Each wing of a portable drone slides on to the fuselage and must lock by itself, then come off with one finger and no tool. This piece closes the wing's foam root and does the locking. Measure aft along the chord line from a point 37 mm behind the root's leading edge, and inward from the joint face. A 10 mm spar passes at 26 mm, a 6 mm rod at 82 mm, and a 7 × 18 mm power plug sits at 54 mm. The fuselage offers a tunnel 7.8 mm wide. Its front wall lies at 3.6 mm, closing to 3.8 mm, its rear wall at 8.4 mm or more, and its front wall ends 15.8 mm in, undercut by 8°. A finger reaches in from below between 17 and 36 mm. In flight the rotors pull the wing outward with 3 N. The root is 23 mm thick. Production takes 3,000 a year.

Locking without a tool suggests a spring arm, and moulding it with the plate saves a part. PC-ABS is tough enough to bend at every assembly.

The 2 mm plate has close holes for spar, rod and plug, all glued. The arm is 2 mm thick and reaches 30 mm in, so its tip lies within the finger's reach. Its barb, 16 mm from the face, stands 1.4 mm forward and overlaps the tunnel's edge by 1.2 mm.

Snapping in strains the root by 1.5 × 2 × 1.2 / 16² = 1.4%. That is under the 1.5% or so that PC-ABS bears when it is bent daily; wear still needs testing. An arm 2.4 mm thick would be strained by 1.5 × 2.4 × 1.2 / 16² = 1.7% and might crack in use. Pressing the tip aft lets go at about 4 N; the thicker arm would need about 7 N. The barb is hooked by 8°, so a pull draws it deeper.

An 8 × 2.8 mm window in the plate lets the tool reach the barb's catching face, which saves a slide.

CAD program (CadQuery, mm):

```python
"""Wing rib. It lies in the wing's root, z outboard, and carries the plug and the latch, whose tip is pressed aft to let the wing go."""

import math
import cadquery as cq

BOND = 0.05  # a glue line
SPAR_Y = 26
SPAR_D = 10
ROD_Y = 82
ROD_D = 6
PLUG_Y = 54
RIB_T, RIB_OUTLINE = 2, [(-8, 6), (SPAR_Y, 8), (90, 4.6)]  # y, half height
ROOT_PLUG = (9, 18, 7)
LATCH_Y = 4
LATCH_T = 2  # a thicker arm is strained too far at each assembly
LATCH_W = 7
LATCH_REACH = 16
LATCH_L = 30
BARB = 1.4
BARB_HOOK = 8


def tan(degrees):
    return math.tan(math.radians(degrees))


def rib_outline():
    """A root rib seen along the span, drawn flat: x is its height."""
    right = [(half, y) for y, half in RIB_OUTLINE]
    return right + [(-x, y) for x, y in reversed(right)]


rib = cq.Workplane("XY").polyline(rib_outline()).close().extrude(RIB_T).edges("|Z").fillet(3)

openings = (
    cq.Workplane("XY")
    .moveTo(0, SPAR_Y)
    .circle(SPAR_D / 2 + BOND)
    .moveTo(0, ROD_Y)
    .circle(ROD_D / 2 + BOND)
    .moveTo(0, PLUG_Y)
    .rect(ROOT_PLUG[2] + 2 * BOND, ROOT_PLUG[1] + 2 * BOND)
    .moveTo(0, LATCH_Y + 0.15 - 1.4)  # a window for the steel under the barb
    .rect(LATCH_W + 1, 2.8)
    .extrude(RIB_T)
)
rib = rib.cut(openings)

arm = [(0.15, 0), (0, -LATCH_REACH), (-BARB, BARB * tan(BARB_HOOK) - LATCH_REACH), (-BARB, -LATCH_REACH - 1.5), (0, -LATCH_REACH - 6), (0.5, -LATCH_L), (LATCH_T - 0.2, -LATCH_L), (LATCH_T + 0.15, 0)]
latch = cq.Workplane("YZ").polyline([(LATCH_Y + y, z) for y, z in arm]).close().extrude(LATCH_W / 2, both=True)

# the latch's sides narrow by their draft angle towards the tip
root = (LATCH_W - 0.1) / 2
tip = root - LATCH_L * tan(0.6)
sides = (
    cq.Workplane("XZ")
    .polyline([(-root, 0), (-tip, -LATCH_L), (tip, -LATCH_L), (root, 0)])
    .close()
    .extrude(15, both=True)
)

result = rib.union(latch.intersect(sides))
```
